Beside the mouth of a vibrating chute stands a small cheek that holds an upright pin, a 4 mm hardened dowel 45 mm long. You are designing the cheek.

It sits on the front of a 2 mm sheet wing. Call the wing's front face X 0, the wing's middle Y 0 and the chute's underside Z 0.
- The wing has M3 nuts pressed in from behind at Y 0, Z 11 and Z 25.
- The pin stands upright at X 4, Y 0, with 37 mm of it showing above Z 40.
- A tray shakes just below, so nothing may hang under Z 0.
- The space in front is a robot's picking area: keep within 10 mm of the wing and leave no screw heads standing out.

The chute shakes ±1 mm at about 26 Hz. 200 a year.

The pin sets the thickness. A 4 mm hole in the middle of an 8 mm plate leaves 2 mm of metal on each side and puts the pin at X 4. So the cheek is cut from 8 mm 6061 plate by laser, 22 mm wide and 40 mm high, and ends level with the chute's underside.

The pin hole is reamed to 3.98 mm, so the dowel is pressed in and shaking does not work it loose. It is 8 mm deep, which leaves 37 mm of the 45 mm dowel showing.

Two M3 holes at Z 11 and Z 25 are countersunk from the front, so the heads lie flush. The upper countersink ends at about Z 28 and the pin hole starts at Z 32, so they do not meet. The piece is tumbled and anodised.

The model, in CadQuery:

```python
"""Baffle."""

import cadquery as cq

CLEARANCE = {3: 3.4, 4: 4.5, 5: 5.5, 6: 6.6, 8: 9}
DOWEL_SEAT = 3.98
BAFFLE = (8, 22, 40)
BAFFLE_SCREWS = (11, 25)


def sunk(places, m):
    """Clearance holes with the countersink of ISO 10642."""
    return places.cskHole(CLEARANCE[m], 2 * 1.12 * m, 90)


t, width, height = BAFFLE
cheek = cq.Workplane("XY").box(t, width, height, centered=(False, True, False))
cheek = sunk(
    cheek.faces(">X")
    .workplane(origin=(t, 0, 0))
    .pushPoints([(0, z) for z in BAFFLE_SCREWS]),
    3,
)
cheek = (
    cheek.faces(">Z")
    .workplane(origin=(0, 0, height))
    .pushPoints([(t / 2, 0)])
    .hole(DOWEL_SEAT, 8)
)

result = cheek
```
